We need one side of the welded stand under a welding robot, 400 a year. The stand is 400 mm square outside. Take the wall's lower outer corner as datum. Its foot stands on the shop floor and its top meets the underside of the top plate at 330.5 mm. One upright edge is flush with the stand's corner; the other butts against the inside of the next wall, which is 6 mm thick. A floor plate 15 mm thick lies inside, against the wall's foot.

Through this wall a fitter must retighten four M16 floor anchors, 140 mm to each side of the stand's middle both ways, and put in a can to catch old grease at the centre. The wall carries up to 6 kN upright and 1.6 kN sideways along its top. It stands indoors among weld spatter.

The wall is a flat plate with one opening, so I laser cut it from 6 mm S235, which welds readily to its neighbours. Butting one edge against the next wall leaves 400 − 6 = 394 mm of width, at 330.5 mm of height.

The window is 220 × 140 mm, enough for a hand with a ratchet or a flat can. I centre it on the stand, not on the plate, so 90 mm remains on one side and 84 on the other. Its sill is at 60 mm, which leaves a 45 mm lip above the floor plate.

Beside the window 174 × 6 = 1,044 mm² remains, so 6 kN gives 6 MPa. The sideways force bends each post with 0.8 kN × 70 mm = 56 N m, or 8 MPa in the narrower one. The 50 mm corner radii keep the posts' ends free of sharp notches. The laser leaves sharp edges, which would cut the fitter's arm, so I have the window's rounded by 1 mm on both faces before the wall is welded in. Paint follows after welding.

CAD program (FreeCAD, mm):

```python
"""Window wall, laid flat: x runs from the edge that is flush with the stand's corner, y up, z from the inner face outward. The brief's datum lies at (0, 0, 6)."""

import FreeCAD as App
import Part
from FreeCAD import Vector

MOUNT_Z = 350  # the mounting face over the floor
PEDESTAL_W = 400
PEDESTAL_WALL = 6
PEDESTAL_TOP = 19.5
PEDESTAL_H = MOUNT_Z - PEDESTAL_TOP
WALL_WINDOW = (220, 60, 200)  # width, sill and head of this wall's opening, through which the anchors are retightened


def oblong(x0, x1, y0, y1, radius, thickness):
    """A rectangular block with rounded upright corners."""
    block = Part.makeBox(x1 - x0, y1 - y0, thickness, Vector(x0, y0, 0))
    return block.makeFillet(radius, [e for e in block.Edges if e.BoundBox.ZLength > thickness / 2])


def make_pedestal_wall():
    return Part.makeBox(PEDESTAL_W - PEDESTAL_WALL, PEDESTAL_H, PEDESTAL_WALL)


width, sill, head = WALL_WINDOW
x0, x1 = (PEDESTAL_W - width) / 2, (PEDESTAL_W + width) / 2
wall = make_pedestal_wall().cut(oblong(x0, x1, sill, head, 50, PEDESTAL_WALL))

rim = [
    e for e in wall.Edges
    if e.BoundBox.ZLength < 0.01
    and x0 - 1 < e.CenterOfMass.x < x1 + 1
    and sill - 1 < e.CenterOfMass.y < head + 1
]
wall = wall.makeFillet(1, rim)  # the window's edges on both faces, for the fitter's arm

result = wall
Part.show(result)
```
